This door closes the AA bay of a toy handset, may open only with a tool, and must keep its screw when it is off. Take the bay's centre and the door's inner face as zero, with x along the cells. The bay is 30 mm wide, and two cells of 23 g lie just above the door. The case round it is about 32.4 mm wide, drawn in from x = ±28.6 to 9 mm at x = −32.4 and to 14 mm at x = 37. At x = 33.35 it has an edge to hook behind: a ledge 1.7 mm thick above zero, free on top, with an opening 10.4 mm wide and 3.5 mm long on its inner side. At x = −29 a boss has a clear bore of 2.6 mm, 4.3 mm deep, and then a pilot hole. The screw has a 3.8 mm head, a 1.5 mm waist 5.5 mm long and 4 mm of 2.2 mm thread at 0.8 mm pitch. Make 100,000 a year.

One screw is enough if the other end hooks in. The hook is 10 mm wide and 1.4 mm thick and reaches 1.5 mm past the door's edge. Its underside is 1.95 mm above the inner face, so it slides over the 1.7 mm ledge with 0.25 mm to spare. Two low rails, 28.3 mm apart, centre the door in the bay.

The screw passes a land 1.2 mm thick with a 1.7 mm hole. That is narrower than the 2.2 mm thread, so the screw is threaded through once and then hangs by its waist. The land is only one and a half pitches long, which makes that quick. The head is sunk 0.5 mm.

The door is moulded in ABS, 1.7 mm thick. The mould's cavity side rises past the door's edge to form the underside of the hook, so no slide is needed.

The part in build123d (millimetres):

```python
"""Battery door. Origin on the handset's deck: the brief's zero lies at (0, 3.3, -33.4) here."""

from functools import cache
from build123d import *

DRAFT = 1
CUT, KEEP = Mode.SUBTRACT, Mode.INTERSECT
wall = 2
shoulder_floor = -21
pilot_d = 1.7
bay_l, bay_w, bay_h, bay_y, bay_roof, bay_wall = 56.4, 29.8, 14.8, 3.3, -18.6, 1.45
door_z = bay_roof - bay_h
hump_x, hump_ends, hump_r, door_t = (-32.4, 37), (9, 14), 3, 1.7
hump_z, door_to, door_screw_x = door_z - door_t, 33.2, -29
door_sink = 0.5
hook_w, hook_l, hook_t, hook_z = 10, 1.5, 1.4, door_z + door_t + 0.25


def prism(sketch, z0, z1, lean=DRAFT):
    """The sketch drawn from z0 to z1, its sides leaning in."""
    with BuildPart() as p:
        extrude(Pos(0, 0, z0) * sketch, abs(z1 - z0), dir=(0, 0, z1 - z0))
        if lean:
            draft([f for f in p.faces() if abs(f.normal_at().Z) < 0.5], Plane((0, 0, z0), z_dir=(0, 0, z1 - z0)), lean)
    return p.part


def pad(length, width, z0, z1, at=(0, 0), r=0, lean=DRAFT):
    """An oblong rib, pad or pocket that narrows toward z1."""
    with BuildSketch() as s:
        with Locations(at):
            RectangleRounded(length, width, r) if r else Rectangle(length, width)
    return prism(s.sketch, z0, z1, lean)


def turned(*points):
    """A solid of revolution about z, through (radius, z)."""
    with BuildPart() as p:
        with BuildSketch(Plane.XZ):
            Polygon(*points, align=None)
        revolve(axis=Axis.Z)
    return p.part


def hump_plan(inset=0):
    """The bay's outline, drawn out on the left for the door's screw and on the right for its hook; with inset, the room over the hook."""
    x, y = bay_l / 2 + 0.4, bay_w / 2 + bay_wall
    half = [(hump_x[1], hump_ends[1] / 2), (x, y), (-x, y), (hump_x[0], hump_ends[0] / 2)]
    with BuildSketch() as s:
        with Locations((0, bay_y)):
            Polygon(*half, *[(u, -v) for u, v in half[::-1]], align=None)
        fillet(s.vertices(), hump_r)
        if inset:
            offset(amount=-inset)
            split(bisect_by=Plane.YZ)
    return s.sketch


def hump():
    with BuildPart() as p:
        add(prism(hump_plan(), shoulder_floor + wall / 2, hump_z, 0.6))
        fillet(p.edges().group_by(Axis.Z)[0], 1)
    return p.part


def door_room(gap=0):
    length = door_to + gap - hump_x[0] + 0.2
    return pad(length, bay_w + 2 * bay_wall + 0.4, hump_z - 1, door_z, at=(door_to + gap - length / 2, bay_y), lean=0)


@cache
def make_battery_door():
    with BuildPart() as p:
        add(hump())
        add(door_room(), mode=KEEP)
        with Locations((0, bay_y)):
            with GridLocations(0, bay_w - 1.5, 1, 2):  # rails that centre it in the bay
                add(pad(bay_l - 12, 1.2, door_z, door_z + 1.5))
            add(pad(hook_t, hook_w, door_z, hook_z, at=(door_to - hook_t / 2, 0), lean=0))
            add(pad(hook_t + hook_l, hook_w, hook_z, hook_z + hook_t, at=(door_to + (hook_l - hook_t) / 2, 0), lean=0))
        with Locations((door_screw_x, bay_y, hump_z)):  # a land of 1.5 pitches, narrower than the thread, so that the screw stays in the door
            add(turned((0, 0), (2.1, 0), (2.05, door_sink), (pilot_d / 2, door_sink), (pilot_d / 2, door_t), (0, door_t)), mode=CUT)
    return p.part


result = make_battery_door()
```
